Please design the pad that lets a finger work two switches through a lantern's foot and keeps rain out. Heights are from the inner face of the end cover, on which the pad lies; x and y from the axis.

The cover is 2.4 mm thick, stands on the table, and has 7.6 mm key holes at (8.5, ±8.7). A table mustn't press the keys. The switches' tops are 3.8 up, and they click after 0.25 mm. A charge light shines through at (0.8, 0). Three pillars of the cover, 7.2 mm thick, pass through the pad at (6.5, 0) and at radius 12.5, ±112°.

The cage offers a flat ring to seal on, 34.4 to 38 mm across, 1.9 up.

The pad should also brake the folding handle. Its 3.6 mm pegs lie along y at x = -4 with their undersides 1.2 up, from 18.6 mm outward. Slots 1.6 mm wide in the cover lead to them, out to 20.4.

100,000 a year.

Sealing, springing back and braking all want rubber, so one piece of translucent silicone does all three and lets the charge light show. It is pressed from a charge in a mould that parts in the middle of the rim.

The pad is 37.2 mm across and 1 mm thick. Its rim is 2.4 mm high in a space of 1.9 mm, so it is squeezed by 21%. The holes for the pillars are 6.8 mm and stretch over 7.2 mm.

Each key is 7 mm across and ends 0.3 mm short of the table. Round it the pad thins to a web 0.6 mm thick and 1.6 mm wide, which bends. A nub 3.5 mm high stops 0.3 mm below the switch, so a key clicks after about 0.55 mm and isn't held down at rest.

Two blocks, 1.4 mm wide and 1.5 mm high, stand under the pegs and are squeezed by 0.3 mm. They only brake.

The part in OpenSCAD (millimetres):

```openscad
// Key pad.

$fn = 96;

WELL_BORE = 17.2;
PIVOT_X = -4;
PIVOT_Z = 5.4;
PEG_D = 3.6;
PEG_Y = 18.6;
EAR_Y = 20.4;
SWITCH_BOARD_Z = 11.2;
SWITCH_H = 5;
PILLAR_X = 6.5;
PILLAR_R = 12.5;
PILLAR_D = 7;
PILLAR_ANGLE = 112;
COVER_T = 2.4;
PAD_T = 1;
PAD_R = 18.6;
BRAKE_W = 1.4;
BRAKE_SQUEEZE = 0.3;
PAD_RIM_W = 1.2;
PAD_RIM_H = 2.4;
KEYS = [[8.5, 8.7], [8.5, -8.7]];  // beside the raised handle
KEY_D = 7;
KEY_FILLET = 0.6;
WEB_W = 1.6;
WEB_T = 0.6;
KEY_GAP = 0.3;

PAD_FN = 192;
EPS = 0.01;

function polar(r, angle) = [r * cos(angle), r * sin(angle)];

PILLARS = [[PILLAR_X, 0], polar(PILLAR_R, PILLAR_ANGLE), polar(PILLAR_R, -PILLAR_ANGLE)];

module pad() {
    linear_extrude(PAD_T)
        difference() {
            circle(PAD_R, $fn = PAD_FN);
            for (p = PILLARS)
                translate(p) circle(PILLAR_D / 2 - 0.1);
        }
}

// rim that seals on the cage's flat ring
module rim() {
    linear_extrude(PAD_RIM_H)
        difference() {
            circle(PAD_R, $fn = PAD_FN);
            circle(PAD_R - PAD_RIM_W, $fn = PAD_FN);
        }
}

module arm() {
    translate([PIVOT_X - BRAKE_W / 2, WELL_BORE, 0])
        cube([BRAKE_W, PEG_Y - WELL_BORE + EPS, PAD_T]);
}

// brake blocks, squeezed against the handle's pegs
module brake() {
    translate([PIVOT_X - BRAKE_W / 2, PEG_Y, 0])
        cube([BRAKE_W, EAR_Y - PEG_Y, PIVOT_Z - PEG_D / 2 - COVER_T + BRAKE_SQUEEZE]);
}

// thin webs
module web_groove() {
    translate([0, 0, WEB_T])
        linear_extrude(PAD_T - WEB_T + EPS)
            difference() {
                circle(KEY_D / 2 + WEB_W);
                circle(KEY_D / 2);
            }
}

module key() {
    bottom = 0.3 - COVER_T;
    top = WEB_T / 2;  // sunk into the pad
    rotate_extrude()
        polygon(concat(
            [[0, bottom]],
            [for (a = [-90 : 7.5 : 0])
                [KEY_D / 2 - KEY_FILLET, bottom + KEY_FILLET] + polar(KEY_FILLET, a)],
            [[KEY_D / 2, top], [0, top]]
        ));
}

// nubs on the switches
module nub() {
    cylinder(h = SWITCH_BOARD_Z - SWITCH_H - KEY_GAP - COVER_T, r1 = 2.4, r2 = 1.8);
}

union() {
    difference() {
        union() {
            pad();
            rim();
            for (side = [0, 1])
                mirror([0, side, 0]) {
                    arm();
                    brake();
                }
        }
        for (p = KEYS)
            translate(p) web_groove();
    }
    for (p = KEYS)
        translate(p) {
            key();
            nub();
        }
}
```
